A chain idler turns on an M6 bolt whose nut sticks out at the side of a kitchen machine. Please cover it, so that cloths and sleeves don't catch.

Datum: the bolt's axis, on the outer face of the 3 mm stainless hanger plate that it passes. The bolt's end stands 10 mm out from that face. It can be set 3 mm forward or back to tension the chain. The plate reaches 39 mm behind the axis, 24 mm ahead of it, and at least 40 mm below.

A beam's underside lies 42 mm above the axis. A sliding skirt passes 52 mm above it, and a moving tab comes as near as 29 mm ahead.

An open spanner must reach the nut from below with the cover in place. The cover takes no load but a knock. We build 150 a year.

This cover needs one wall in front of the nut, closed sides and top, one fixing and an open underside. I cut it from 2 mm stainless 304 and fold it three times.

The wall's inner face stands 13 mm from the hanger, which leaves 3 mm beyond the bolt's end. A flange at the rear, 72 mm high, runs back to the hanger and is welded there. With no floor under the nut, the spanner comes in from below, and the chain can be tensioned without taking anything off.

The cover ends 25 mm ahead of the axis, 4 mm short of the moving tab. Its top is 38 mm above the axis, under the beam and 14 mm below the skirt. The upper rear corner is square, since a slanted one would need a fourth fold. The lower edge runs level, 38 mm below the axis, because a leg that hung lower would catch cloths. All edges are deburred.

The front and top are folded back to 1 mm from the hanger. A plain wall would stand open there by 13 mm, and cloths and sleeves could catch on its edges. The two upper corners are welded shut and ground smooth. Between the front and rear flanges, 58 mm stays open for the spanner.

The tab is driven by a motor, and where it closes to 4 mm from the cover's front it can crush a finger. A shorter cover wouldn't cure that, since the hanger plate itself is only 5 mm from the tab. I ask the tab's designer to set it 21 mm further forward on the skirt, along with the switches that it trips, so that 25 mm stays open. This must be done before the cover is fitted.

CAD program (CadQuery, mm):

```python
"""Idler cover.

The origin is the machine's, not the bolt's: the bolt's axis lies at y = 779.1 and z = 206, and the hanger's outer face at x = 385.
x points out from the hanger, y to the rear and z up.
"""

import cadquery as cq

BASE_HALF = 345
WALL_T = 2
BEAM_W = 40
BEAM_Z = 248
HANGER_REAR, COVER_X = 818, 398

zone = 2 * WALL_T
front, rear, heel, top = 754 + zone, HANGER_REAR - 6, 168, BEAM_Z - 4 - zone  # the wall's flat, inside its bends
reach = COVER_X + WALL_T - zone - BASE_HALF - BEAM_W  # from the bend to the hanger
outer_x = COVER_X + WALL_T
bend_x = outer_x - zone  # where the flanges' flats begin

# The wall with its rear and front flanges
cover = (
    cq.Workplane("XY", origin=(0, 0, heel))
    .moveTo(bend_x - reach, rear + zone)  # welded to the hanger
    .lineTo(bend_x, rear + zone)
    .tangentArcPoint((outer_x, rear), relative=False)
    .lineTo(outer_x, front)
    .tangentArcPoint((bend_x, front - zone), relative=False)
    .lineTo(bend_x - reach + 1, front - zone)
    .lineTo(bend_x - reach + 1, front - WALL_T)
    .lineTo(bend_x, front - WALL_T)
    .tangentArcPoint((COVER_X, front), relative=False)
    .lineTo(COVER_X, rear)
    .tangentArcPoint((bend_x, rear + WALL_T), relative=False)
    .lineTo(bend_x - reach, rear + WALL_T)
    .close()
    .extrude(top - heel)
)

# The wall with its top flange
top_flange = (
    cq.Workplane("XZ", origin=(0, rear, 0))
    .moveTo(bend_x - reach + 1, top + zone)
    .lineTo(bend_x, top + zone)
    .tangentArcPoint((outer_x, top), relative=False)
    .lineTo(outer_x, heel)
    .lineTo(COVER_X, heel)
    .lineTo(COVER_X, top)
    .tangentArcPoint((bend_x, top + WALL_T), relative=False)
    .lineTo(bend_x - reach + 1, top + WALL_T)
    .close()
    .extrude(rear - front)
)

# The top flange's flat laps both bends; its two corners are welded shut
lap = cq.Workplane("XY", origin=(bend_x - reach + 1, front - WALL_T, top + WALL_T)).box(
    reach - 1, rear - front + 2 * WALL_T, WALL_T, centered=False
)

result = cover.union(top_flange).union(lap)
```
